Design the turning shoulder of a six-axis arm, 400 a year, hosed down. Datum: base axis, z up from the table, y across.

- Below: base top at z = 157, Ø160. Reducer output Ø110, face at z = 174, twelve M4 on Ø102, peak 127 N m. A Ø28 cable sleeve with a Ø35 × 1.5 collar passes through.
- A Ø10 × 32 stop pin at R71.5 reaches 12 into the base.
- Upper arm: 122 wide at its hub of R60, swings ±120° about a crosswise axis at z = 337. From 65 off that axis it widens to 196 over its covers.
- Its reducer's output: face at y = 76, Ø66, eight M6 on Ø48, peak 178 N m; body Ø85; lip seal Ø100 × 6 from y = 63. It runs in oil, filled through an M12 × 1 port on its axis and drained through the lower of two M5 ports, 27 above and below it, on a floor or a ceiling.
- A removable cheek with the opposite bearing meets this part at y = -43: four M6, two Ø6 dowels.
- A cover closes the side with five M4. Its gasket lies on y = 84 and is 1 thick when fitted.

Two reducers at right angles, a cable passage and a fork make a hollow shape that would waste most of a billet. At 400 a year I sand cast it in A356 with cores, then bore the fits. Walls are 4.5.

The foot ends at z = 157.5, 0.5 above the base. The lower output sits 16.5 deep in a thick bell. The bell is 14 thick at the M4 circle, which keeps those threads blind. A boss beside it holds the stop pin 19.5 deep against 127 ÷ 0.0715 = 1.8 kN.

The fork is 126 wide, 2 clear of the arm's hub on each side. Its floor falls toward the back, where the arm leans in, and the side wall is scooped out there for the arm's wide part.

At the upper reducer an 8 mm web takes the M6 screws. Each carries 178 ÷ 0.024 ÷ 8 = 930 N at peak. The reducer's seat is held to the dowel holes within a 0.03 zone, because the bearing opposite sits in the other casting.

CAD program (FreeCAD, mm):

```python
"""Shoulder."""

import math
import FreeCAD as App
import Part
from FreeCAD import Vector

X, Y, Z = Vector(1, 0, 0), Vector(0, 1, 0), Vector(0, 0, 1)
NEAR, FAR = -1, 1
PITCH = {4: 0.7, 6: 1}
CLEARANCE = {6: 6.6}
LEAD_IN = 0.5  # chamfer at seats and spigots
GASKET_FITTED = 1
LAND = {4: 6.5}
STOCK = 2  # machining allowance on the castings


def facing(origin, way):
    """A place whose +z points along way."""
    x_dir = Y if abs(way.x) > 0.9 else X
    return App.Placement(Vector(*origin), App.Rotation(x_dir, way.cross(x_dir), way, "ZXY"))


def ring(pcd, count, start=0):
    return [(pcd / 2 * math.cos(a), pcd / 2 * math.sin(a)) for a in (math.radians(start + 360 * k / count) for k in range(count))]


def both(points):
    """The points, and their mirror images across the second axis."""
    return [(way * a, b) for a, b in points for way in ((1, -1) if a else (1,))]


def rounded(sizes, at=(0, 0)):
    """A rectangle (width, height, corner radius) as the four circles of an outline."""
    width, height, r = sizes
    return [(at[0] + i * (width / 2 - r), at[1] + j * (height / 2 - r), r) for i, j in ((1, -1), (1, 1), (-1, 1), (-1, -1))]


def on_side(y, way, points):
    """Places at (x, z) on a face that looks along way times +y."""
    return [facing((x, y, z), Y * way) for x, z in points]


J2_HEIGHT = 337
DOWEL_D = 6
DOWEL_DEPTH = 9.5
STOP_D, STOP_LENGTH, STOP_REACH, STOP_PRESS = 10, 32, 12, 0.03  # ISO 8734, in a hole that is reamed under size
J1_HUB_LENGTH, J1_FLANGE, J1_LENGTH, J1_FLANGE_PCD = 8, 110, 34, 102  # a hat-type strain wave unit
J2_REDUCER_OUTPUT, J2_REDUCER_BODY = 66, 85  # a cup-type strain wave unit
J2_SEAL = (85, 100, 6)
BASE_HEIGHT = 157
BASE_TOP_R = 80
DECK = 140
J1_STOP_R = 71.5
SHOULDER_FOOT = BASE_HEIGHT + 0.5
SHOULDER_ROWS = [  # z; half depth, half width; radii of the front, the side and the corner between them
    (SHOULDER_FOOT, 80, 80, 80.3, 82.5, 76), (172, 80, 80, 80.3, 82.5, 76), (187, 79.5, 80.5, 81.5, 84, 71), (202, 78, 81.5, 85, 96, 55), (217, 75, 84, 93, 126, 39),
    (232, 70, 87, 106, 195, 26), (247, 62.5, 90.5, 128, 310, 17), (262, 55, 93, 172, 440, 13), (277, 51, 95, 255, 580, 11), (292, 51, 96.5, 400, 800, 10),
    (307, 54, 97.5, 600, 1200, 10), (322, 58, 98, 760, 2000, 10), (J2_HEIGHT, 60, 98, 800, 2500, 10)]
SHOULDER_GAP, FORK_FLOOR = 63, (231, 9, 14)  # the floor's height over J1, its slope and its corner radius
RAMP, NECK_SCOOP = (242.5, 29, 7), (-83, 255.5, 53, 52)  # at the back, where the upper arm leans in
SHOULDER_SPLIT = -43
COVER_SEAT = 84
SHOULDER_SEAT = [(0, 327, 90), (26, 252, 11), (80, J2_HEIGHT, 10), (80, 420, 10), (-80, 420, 10), (-80, J2_HEIGHT, 10), (-26, 252, 11)]
SHOULDER_COVER_HOLES = both([(0, J2_HEIGHT + 51), (50, J2_HEIGHT + 10), (32.5, 283)])
COVER_GRIP = 5
COVER_RIM = COVER_SEAT + GASKET_FITTED
# Sets of screws: thread, length, grip from under the heads to the tapped face, places on the tapped face
J1_OUTPUT_SCREWS = (4, 35, J1_LENGTH - J1_HUB_LENGTH, [facing((x, y, DECK + J1_LENGTH), Z * -1) for x, y in ring(J1_FLANGE_PCD, 12, 15)])
SHOULDER_COVER_SCREWS = (4, 12, COVER_GRIP, on_side(COVER_RIM, FAR, SHOULDER_COVER_HOLES))
SHOULDER_BOLT_HOLES = [(59, 180), (-59, 180), (52, 223), (-55, 205)]
BOLT_BOSS = 8
SHOULDER_BOLTS = (6, 16, 6, on_side(SHOULDER_SPLIT, NEAR, SHOULDER_BOLT_HOLES))
SHOULDER_DOWELS = [(52, 201), (-53, 192)]
SHOULDER_WALL, SHOULDER_PAN, SILL, CHANNEL_TOP = 4.5, 163, 195, 80
BELL_R, BELL_TOP, BELL_ISLAND, BELL_DISH = 60, 188, 85, (37, 181)  # houses the J1 output
SHOULDER_WINDOW = [(5, 261, 20), (61, 278, -35), (0, J2_HEIGHT, 44), (-61, 278, -35), (-5, 261, 20)]  # its round foot leaves the gasket a seat under the cover's chin
J1_SLEEVE = (25, 28, 35, 70, 8)
SLEEVE_COLLAR = 1.5
J1_SEAT = DECK + J1_LENGTH - SHOULDER_FOOT
# Bores: place, and steps (diameter, depth from the face at place); a third value marks a seat, which has a lead-in
J1_OUTPUT_BORE = (facing((0, 0, SHOULDER_FOOT), Z * -1), [(J1_FLANGE, J1_SEAT, "seat"), (J1_SLEEVE[2] + 1, J1_SEAT + SLEEVE_COLLAR), (J1_SLEEVE[1], BELL_DISH[1] - SHOULDER_FOOT, "seat")])
J1_STOP_SUNK = STOP_LENGTH - (SHOULDER_FOOT - BASE_HEIGHT) - STOP_REACH  # it crosses the running gap and reaches into the other link's groove
STOP_BOSS = 11
J2_OUTPUT, J2_HUB_R = 76, 52
J2_OUTPUT_BORE = (facing((0, SHOULDER_GAP, J2_HEIGHT), Y * -1), [(J2_SEAL[1], J2_SEAL[2], "seat"), (J2_REDUCER_BODY + 3, J2_OUTPUT - 2 - SHOULDER_GAP), (J2_REDUCER_OUTPUT, J2_OUTPUT - SHOULDER_GAP, "seat")])
J2_OUTPUT_HOLES = [(x, J2_HEIGHT + z) for x, z in ring(48, 8, 22.5)]
J2_PLUG_D = 12  # the oil is filled up to it; it also admits a key to the wave generator's screw
J2_DRAIN_D, J2_DRAINS = 5, [(0, J2_HEIGHT + way * 27) for way in (1, -1)]  # the lower one drains the oil, on a floor or a ceiling
J2_MARK = (3, 58.5, 8)


def tangent_arcs(circles, grow=0):
    """The arcs of the outline that runs anticlockwise round the circles, three points each; straight tangents join them."""
    ways = [math.atan2(b[1] - a[1], b[0] - a[0]) - math.acos((a[2] - b[2]) / math.dist(a[:2], b[:2])) for a, b in zip(circles, circles[1:] + circles[:1])]
    arcs = []
    for k, (x, y, r) in enumerate(circles):
        turn = (ways[k] - ways[k - 1]) % math.tau - (math.tau if r < 0 else 0)
        arcs.append([Vector(x + (r + grow) * math.cos(ways[k - 1] + f * turn), y + (r + grow) * math.sin(ways[k - 1] + f * turn), 0) for f in (0, 0.5, 1)])
    return arcs


def outline(circles, grow=0):
    arcs = tangent_arcs(circles, grow)
    edges = []
    for arc, following in zip(arcs, arcs[1:] + arcs[:1]):
        edges.append(Part.Arc(*arc).toShape())
        edges.append(Part.LineSegment(arc[2], following[0]).toShape())
    return Part.Face(Part.Wire(edges))


def prism(circles, place, height, grow=0):
    """The outline raised along the place's z."""
    return outline(circles, grow).extrude(Z * height).transformed(place.toMatrix())


def slab(circles, y0, y1):
    """An outline in (x, z), drawn from y0 to y1."""
    return prism(circles, facing((0, max(y0, y1), 0), Y * -1), abs(y1 - y0))


def block(x=(-400, 400), y=(-400, 400), z=(-400, 500)):
    x, y, z = sorted(x), sorted(y), sorted(z)
    return Part.makeBox(x[1] - x[0], y[1] - y[0], z[1] - z[0], Vector(x[0], y[0], z[0]))


def posts(points, r, y0, y1, taper=0):
    """Round bosses along y at (x, z)."""
    height, way = abs(y1 - y0), Y * (1 if y1 > y0 else -1)
    if taper:
        return [Part.makeCone(r, r - taper, height, Vector(x, y0, z), way) for x, z in points]
    return [Part.makeCylinder(r, height, Vector(x, y0, z), way) for x, z in points]


def turned(profile):
    """The solid of revolution about z of the corners (radius, z)."""
    points = [Vector(r, 0, z) for r, z in profile]
    return Part.Face(Part.makePolygon(points + points[:1])).revolve(Vector(0, 0, 0), Z, 360)


def tapped(d, length, grip, places):
    """Threads at their major diameter, with the tap drill's further depth."""
    thread = length - grip + 1.5 * PITCH[d] + 0.1
    drilled = thread + 1.5 * PITCH[d] + 0.1
    core = (d - PITCH[d]) / 2
    hole = turned([(0, 0), (d / 2, 0), (d / 2, -thread), (core, -thread), (core, -drilled), (0, -drilled)])
    return [hole.transformed(place.toMatrix()) for place in places]


def bored(place, steps):
    profile, top = [(0, 0)], 0
    for d, depth, *seat in steps:
        profile += [(d / 2 + LEAD_IN, -top), (d / 2, -top - LEAD_IN)] if "seat" in seat else [(d / 2, -top)]
        profile.append((d / 2, -depth))
        top = depth
    return turned([*profile, (0, -top)]).transformed(place.toMatrix())


def shoulder_section(z, a, b, front, side, corner):
    """Eight tangent arcs."""
    front_centre, side_centre = Vector(a - front, 0, 0), Vector(0, b - side, 0)
    apart = side_centre - front_centre
    distance = apart.Length
    along, u = ((front - corner) ** 2 - (side - corner) ** 2 + distance ** 2) / (2 * distance), apart * (1 / distance)
    centre = front_centre + u * along + Vector(-u.y, u.x, 0) * math.sqrt((front - corner) ** 2 - along ** 2)
    first, last = (centre - front_centre).normalize(), (centre - side_centre).normalize()
    p, m, q = [centre + way * corner for way in (first, (first + last).normalize(), last)]
    half = [[(p.x, -p.y), (a, 0), (p.x, p.y)], [(v.x, v.y) for v in (p, m, q)], [(q.x, q.y), (0, b), (-q.x, q.y)], [(-v.x, v.y) for v in (q, m, p)]]
    return Part.Wire([Part.Arc(*[Vector(way * x, way * y, z) for x, y in arc]).toShape() for way in (1, -1) for arc in half])


def shoulder_form(wall=0):
    """Lofted up to the J2 axis, and revolved over it."""
    sections = [shoulder_section(z, *[size - wall for size in sizes]) for z, *sizes in SHOULDER_ROWS]
    body = Part.makeLoft(sections, True, False, False, 8)
    half = Part.Face(sections[-1]).common(block(x=(0, 400))).Faces[0]
    return body.fuse(half.revolve(Vector(0, 0, J2_HEIGHT), Y * -1, 180))


def shoulder_fork(wall=0):
    x, z, mouth, end = NECK_SCOOP
    parts = []
    for floor, slope, corner in (FORK_FLOOR, RAMP):
        place = App.Placement(Vector(0, 0, floor), App.Rotation(Y, -slope)) * facing((-200, 0, 0), X)
        parts.append(prism(rounded((2 * SHOULDER_GAP, 300, corner), (0, 150)), place, 400, wall))
    for way in (NEAR, FAR):
        parts += posts([(x, z)], mouth + wall, way * (SHOULDER_GAP - 5), way * (COVER_SEAT + 5), mouth - end)
    return parts[0].multiFuse(parts[1:]).removeSplitter()


def shoulder_skin():
    """The part on its side of the split, before the fork is taken out."""
    skin = shoulder_form().cut([block(y=(SHOULDER_SPLIT, -200)), slab(SHOULDER_SEAT, COVER_SEAT, 110)])
    half_width = STOCK - SHOULDER_SPLIT
    bell = Part.makeCylinder(BELL_R, BELL_TOP - SHOULDER_FOOT, Vector(0, 0, SHOULDER_FOOT))
    island = block((-BELL_ISLAND / 2, BELL_ISLAND / 2), (-half_width, half_width), (SHOULDER_FOOT, BELL_TOP))
    return skin.multiFuse([bell, island])


def shoulder_bosses(r, y0, y1):
    """Round each bolt and dowel, and on into the wall."""
    return [slab([(x, z, r), (math.copysign(BASE_TOP_R, x), z, r)], y0, y1) for x, z in SHOULDER_BOLT_HOLES + SHOULDER_DOWELS]


def shoulder_room():
    split_at, wall = SHOULDER_SPLIT, SHOULDER_WALL
    room = shoulder_form(wall).common(block(y=(split_at - 10, CHANNEL_TOP), z=(SHOULDER_PAN, 275)))
    room = room.cut(shoulder_fork(wall))
    room = room.fuse(slab(SHOULDER_WINDOW, SHOULDER_GAP + wall, COVER_SEAT + 6))
    room = room.cut(posts([(0, J2_HEIGHT)], J2_HUB_R + 4, 60, 100))
    room = room.cut([block(y=(split_at - 20, split_at + wall), z=(100, SILL)), Part.makeCylinder(BELL_R, 40, Vector(0, 0, BELL_TOP - 40))])
    room = room.fuse(Part.makeCylinder(BELL_DISH[0], 10, Vector(0, 0, BELL_DISH[1])))
    stop_boss = prism([(x, 0, STOP_BOSS) for x in (BELL_R, BASE_TOP_R)], App.Placement(Vector(0, 0, SHOULDER_FOOT), App.Rotation()), J1_STOP_SUNK + 5)
    return room.cut([stop_boss, *shoulder_bosses(BOLT_BOSS, split_at - 20, split_at + 17)])


def make_shoulder():
    shoulder = shoulder_skin().cut(shoulder_fork())
    shoulder = shoulder.cut(shoulder_room())
    shoulder = shoulder.cut([bored(*J1_OUTPUT_BORE), bored(*J2_OUTPUT_BORE)])
    shoulder = shoulder.cut(posts(J2_OUTPUT_HOLES, CLEARANCE[6] / 2, COVER_SEAT, J2_OUTPUT))
    # left standing on the gasket's seat
    shoulder = shoulder.multiFuse(posts(SHOULDER_COVER_HOLES, LAND[4] / 2, COVER_SEAT, COVER_RIM))
    holes = posts([(0, J2_HEIGHT)], J2_PLUG_D / 2, COVER_SEAT, J2_OUTPUT)
    holes += posts(J2_DRAINS, J2_DRAIN_D / 2, COVER_SEAT, J2_OUTPUT)
    for screws in (J1_OUTPUT_SCREWS, SHOULDER_BOLTS, SHOULDER_COVER_SCREWS):
        holes += tapped(*screws)
    holes.append(Part.makeCylinder((STOP_D - STOP_PRESS) / 2, J1_STOP_SUNK, Vector(J1_STOP_R, 0, SHOULDER_FOOT)))
    holes += posts(SHOULDER_DOWELS, DOWEL_D / 2, SHOULDER_SPLIT, SHOULDER_SPLIT + DOWEL_DEPTH)
    holes += posts([(J2_MARK[1], J2_HEIGHT)], J2_MARK[0] / 2, SHOULDER_GAP - 1, SHOULDER_GAP + J2_MARK[2])
    return shoulder.cut(holes).removeSplitter().Solids[0]


result = make_shoulder()
Part.show(result)
```
